A laser scanner stands on four of these above a flat 3 mm plate, on top of a pipe crawler. With ten robots a year, that makes 40.

Take the plate's top as zero. The plate has a 3.4 mm hole at each post. The scanner's feet are 6 mm across, each with an M3 thread 6 mm deep, open downward.

Under the scanner a cover 48 mm across hangs 3.5 mm below the feet. The plate's opening beneath it is only 44 mm across, so the cover must be held off the plate by at least 1 mm. Keep the scanner low otherwise, since the robot's height is limited.

Someone may lean on the scanner with 100 N; assume that half of it lands on one post. The place is damp, at 0 to 40 °C.

The cover sets the height: 3.5 mm plus 1.5 mm of air gives 5 mm.

A screw from under the plate passes through plate and post into the scanner's foot, so the post is a plain sleeve with a 3.4 mm bore. An M3 × 12 screw leaves 12 - 3 - 5 = 4 mm in the 6 mm thread.

The upper part is 6.5 mm across, to suit the 6 mm foot. Its section is 24 mm², so 50 N gives about 2 MPa. The lowest 2 mm widen to 8 mm and spread the load on the plate. A 45° cone joins the two diameters, and the top edge is broken by 0.3 mm.

I turn it from black acetal rod, which damp doesn't harm. Turning, drilling and parting follow each other on the same bar, which suits 40 small pieces a year without any tooling.

CAD program (FreeCAD, mm):

```python
"""Scanner post."""

import FreeCAD as App
import Part
from FreeCAD import Vector

EDGE_BREAK = 0.3
CLEAR = {2: 2.4, 2.5: 2.9, 3: 3.4, 4: 4.5}  # clearance holes
POST_D, POST_FOOT_D, POST_FOOT_H, POST_H = 6.5, 8, 2, 5

points = [
    Vector(CLEAR[3] / 2, 0, 0),
    Vector(POST_FOOT_D / 2, 0, 0),
    Vector(POST_FOOT_D / 2, 0, POST_FOOT_H),
    Vector(POST_D / 2, 0, POST_FOOT_H + (POST_FOOT_D - POST_D) / 2),
    Vector(POST_D / 2, 0, POST_H - EDGE_BREAK),
    Vector(POST_D / 2 - EDGE_BREAK, 0, POST_H),
    Vector(CLEAR[3] / 2, 0, POST_H),
]
profile = Part.Face(Part.makePolygon(points + [points[0]]))
post = profile.revolve(Vector(0, 0, 0), Vector(0, 0, 1), 360)

result = post
Part.show(result)
```
